In each wheel of a sack truck, this piece joins the hub, a steel tube of 40 mm outside diameter, to the pressed rim. The rim offers a flat face square to the axis, flat out to 44.8 mm from it, with six 6.6 mm holes evenly spaced on a 74 mm circle for M6 bolts whose heads lie on this piece's far side. It passes on 750 N of wheel load, up to 1,180 N at a kerb, and about 32 Nm of tilting when the tyre is pushed sideways, on wet and muddy ground; two go into each of 20,000 trucks a year.

A plain disc is enough: S355, 3 mm thick, pierced and blanked in a progressive die. It needs no forming, so both faces stay flat.

Its 89 mm diameter backs the rim's flat almost to the edge but stops 0.3 mm short of the bend. That supports the thin rim outside the bolts as well as under them. The bolt holes keep 4.2 mm of metal outside them, 1.4 thicknesses, which a die can blank cleanly.

The centre hole is 40.3 mm, so the hub slides in and is then welded on the bolt heads' side. The rim's side stays free of weld. Between hub and bolt heads there is about 11 mm for the bead.

Sideways blows at a kerb bend the ring between weld and bolts. That is the disc's weak place, and it needs a test with the weld in place.

The model, in FreeCAD:

```python
"""Hub flange."""

import math

import FreeCAD as App
import Part
from FreeCAD import Vector

RIM_BOLT_R = 37
RIM_BOLTS = 6
RIM_HOLE = 6.6
HUB_D = 40
HUB_PLAY = 0.3
HUB_FLANGE_D, HUB_FLANGE_T = 89, 3  # it backs the rim's flat to 0.3 mm short of the bend
RIM_BOLT_START = 180 / RIM_BOLTS  # half a pitch: the x axis runs midway between two holes

flange = Part.makeCylinder(HUB_FLANGE_D / 2, HUB_FLANGE_T)
holes = [Part.makeCylinder((HUB_D + HUB_PLAY) / 2, HUB_FLANGE_T + 2, Vector(0, 0, -1))]
for i in range(RIM_BOLTS):
    angle = math.radians(RIM_BOLT_START + i * 360 / RIM_BOLTS)
    position = Vector(RIM_BOLT_R * math.cos(angle), RIM_BOLT_R * math.sin(angle), -1)
    holes.append(Part.makeCylinder(RIM_HOLE / 2, HUB_FLANGE_T + 2, position))

result = flange.cut(holes)
Part.show(result)
```
